- Keeps at least 3.5 litres of water out of a bow compartment if the hull is holed.
- Six a year, two per boat.
- Datum: front face of the bulkhead behind it; heights in the boat's z.
- Inside width at floor level: 165 mm at the bulkhead, 117 mm at 180 mm ahead, 94 mm at 244 mm ahead. The sides bulge outwards between these points, and the hull is wider higher up.
- Inside floor: z = 165, 188 and 198 at the same stations. Deck underside: z = 374.
- A drain block, 60 mm wide and 12 mm thick, stands on the bulkhead up to z = 193. Water must be able to reach it.
- A breather hole in the side, 244 mm ahead, must stay open.
- Damp, closed in for the boat's life.
- Glued to the bulkhead's front face with thickened epoxy; nothing else holds it up off the floor.

Once the deck is on, nobody can reach this block, so it must not soak up water: closed-cell foam, sawn from a slab. Foaming in place would fill the drain's path and the breather.

I keep to flat cuts. In plan it is a trapezium 180 mm long, 162 mm wide at the bulkhead and 114 mm at the free end. The straight sides clear the skin by 1.5 mm at the ends and by more between, where the hull bulges.

The underside slopes with the floor and stays 30 mm above it. At the bulkhead that puts it at z = 195, just over the drain block, so water runs freely below. The top stops 1.5 mm under the deck.

Volume is about 138 × 180 × 166 mm = 4.1 litres. The free end stays 64 mm short of the breather.

CAD program (build123d, mm):

```python
"""Fore foam."""

import math
from build123d import *

def sin(angle):
    return math.sin(math.radians(angle))


def cos(angle):
    return math.cos(math.radians(angle))


def tan(angle):
    return math.tan(math.radians(angle))


BOW = -850
KEEL, DRAFT = 145, 90
WATER = KEEL + DRAFT
DECK = WATER + 145
HULL_W = 200
STEM_W, STEM_RAKE = 14, 17
ENTRY, ENTRY_FLAT = 14, 100  # half angle of a bow, and its straight length
RUN_Y, RUN, RUN_R = 150, 5.5, 7000  # the sides close in toward the transom
FLAT_Y, FLAT_L = 70, 200  # flat middle of a bottom
FOREFOOT, FOREFOOT_R = 9.5, 3300  # rocker forward
BUTTOCK, BUTTOCK_R = 9, 2500  # rocker aft
SKIN = 4
PANEL = 6
FORE_FRAME_Y = -356
FORE_FOAM_Y = -536
FOAM_PLAY = 1.5
FOAM_BILGE = 30
DECK_UNDER = DECK - PANEL
ENTRY_R = ((HULL_W - STEM_W) / 2 - ENTRY_FLAT * sin(ENTRY)) / (1 - cos(ENTRY))
SHOULDER = ENTRY_FLAT * cos(ENTRY) + ENTRY_R * sin(ENTRY)  # from the stem, square to it, to the full width


def half_width(y, z, inset=0):
    """Half the width of a hull, inset from its skin."""
    v = (y - BOW) * cos(STEM_RAKE) + (z - DECK) * sin(STEM_RAKE)
    if v < SHOULDER - (ENTRY_R - inset) * sin(ENTRY):
        return STEM_W / 2 + v * tan(ENTRY) - inset / cos(ENTRY)
    if v < SHOULDER:
        return HULL_W / 2 - ENTRY_R + math.sqrt((ENTRY_R - inset) ** 2 - (SHOULDER - v) ** 2)
    bent = min(max(y - RUN_Y, 0), (RUN_R - inset) * sin(RUN))
    return HULL_W / 2 - RUN_R + math.sqrt((RUN_R - inset) ** 2 - bent**2) - max(y - RUN_Y - bent, 0) * tan(RUN)


def bottom_z(y, inset=0):
    """Height of the bottom, inset from its skin."""
    angle, radius = (FOREFOOT, FOREFOOT_R) if y < FLAT_Y else (BUTTOCK, BUTTOCK_R)
    run = max(abs(y - FLAT_Y) - FLAT_L / 2, 0)
    bent = min(run, (radius - inset) * sin(angle))
    return KEEL + radius - math.sqrt((radius - inset) ** 2 - bent**2) + (run - bent) * tan(angle)


def foam_block(frame_y, free_y):
    """Plan of a flotation block, and height and slope of its underside at the frame."""
    near, far = (half_width(y, bottom_z(y), SKIN) - FOAM_PLAY for y in (frame_y, free_y))
    low, high = (bottom_z(y, SKIN) + FOAM_BILGE for y in (frame_y, free_y))
    length = free_y - frame_y
    return [(near, 0), (far, length), (-far, length), (-near, 0)], low, math.degrees(math.atan((high - low) / length))


FORE_FOAM = foam_block(FORE_FRAME_Y, FORE_FOAM_Y)


def foam(plan, low, slope):
    with BuildPart() as block:
        with BuildSketch():
            Polygon(*plan, align=None)
        extrude(amount=DECK_UNDER - FOAM_PLAY, dir=(0, 0, 1))
        split(bisect_by=Plane((0, 0, low), z_dir=(0, -sin(slope), cos(slope))), keep=Keep.TOP)
    return block.part


result = foam(*FORE_FOAM)
```
